One hand lever must press a brake shoe into each front tyre of a pushed machine, and this shaft links the three. From the machine's centreline, the shaft turns in 25.3 mm holes in two plates at 250 to 260 mm each side. On its way it passes 26 mm holes in two inner plates, at 96 to 100 mm each side. The shoes have 25.1 mm bores and sit from 279 to 304 mm each side. The lever, with a 25.3 mm bore, sits from 102 to 117 mm on the right. All three are fixed by 8 mm spring pins through their middles, and the lever's pin must lie 76.5° anticlockwise from the shoes' pins, seen from the right. A 200 N pull at 320 mm radius gives 64 N m, shared by the shoes, which press at least 3 mm into the rubber. Needed: 40 a year, for outdoor use.

Both shoes should bite alike although the lever sits off centre, so the shaft must be stiff in twist. The far shoe is 401 mm from the lever. With 32 N m, a solid 25 mm bar twists 0.24° over that length, about 0.2 mm at a shoe tip 46 mm out. Against 3 mm of press that is nothing. The shear stress is 10 MPa in the full section and higher beside the cross holes. Bending counts for more, as the shoes overhang the outer plates. In the brake's hardest notch the tyre's push passes only 3.9 mm from the shaft's axis, so 32 N m could press with 8.2 kN at the very most. Acting 36.5 mm from the plate's middle, that bends the bar with 300 N m, or 195 MPa. S355 of this thickness yields at 345 MPa, so the bar holds. Between the outer plates it bows until the inner plates' holes catch it, which leaves about 110 MPa at the lever's cross hole.

The bar is bright-drawn, as hot-rolled bar may be too thick for the shoes' bores. It is sawn to 608 mm, flush with the shoes' outer faces, and zinc plated. It has no steps, so it can be pushed in from one side through plates and lever. Three 8 mm cross holes do all the fixing. The two for the shoes are parallel, and the third is turned to suit the lever.

The model, in OpenSCAD:

```openscad
// Brake shaft: z runs along it to the machine's right, from the centreline, and the shoes' pins lie along y.

$fn = 96;

WHEELBASE = 1190;
WHEEL_D = 250;
AXLE_Z = WHEEL_D / 2;
AXLE_D = 25;
SPINE_X = 100;
CROSS_PIN_D = 8;  // nominal diameter: that of the drilled hole
BRAKE_Y = WHEELBASE - 165;
BRAKE_Z = 135;
BRAKE_LEAN = 15;
BRAKE_NOTCHES = [14, 21, 28];
BRAKE_SHORT = 4;
BRAKE_THROW = BRAKE_NOTCHES[2];
LEVER_T = 15;
SHOE_T = 25;
SHOE_X = 279;
LEVER_X = SPINE_X + 2;
SHOE_ANGLE = atan2(AXLE_Z - BRAKE_Z, WHEELBASE - BRAKE_Y) + BRAKE_THROW + BRAKE_SHORT;
eps = 1;

// A through hole across the shaft at height z, at an angle from x towards y.
module cross_hole(diameter, z, angle) {
    translate([0, 0, z])
        rotate([0, 90, angle])
            cylinder(d = diameter, h = AXLE_D + 2 * eps, center = true);
}

difference() {
    cylinder(d = AXLE_D, h = 2 * (SHOE_X + SHOE_T), center = true);
    for (k = [-1, 1])
        cross_hole(CROSS_PIN_D, k * (SHOE_X + SHOE_T / 2), 90);
    cross_hole(CROSS_PIN_D, LEVER_X + LEVER_T / 2, BRAKE_LEAN - SHOE_ANGLE);
}
```
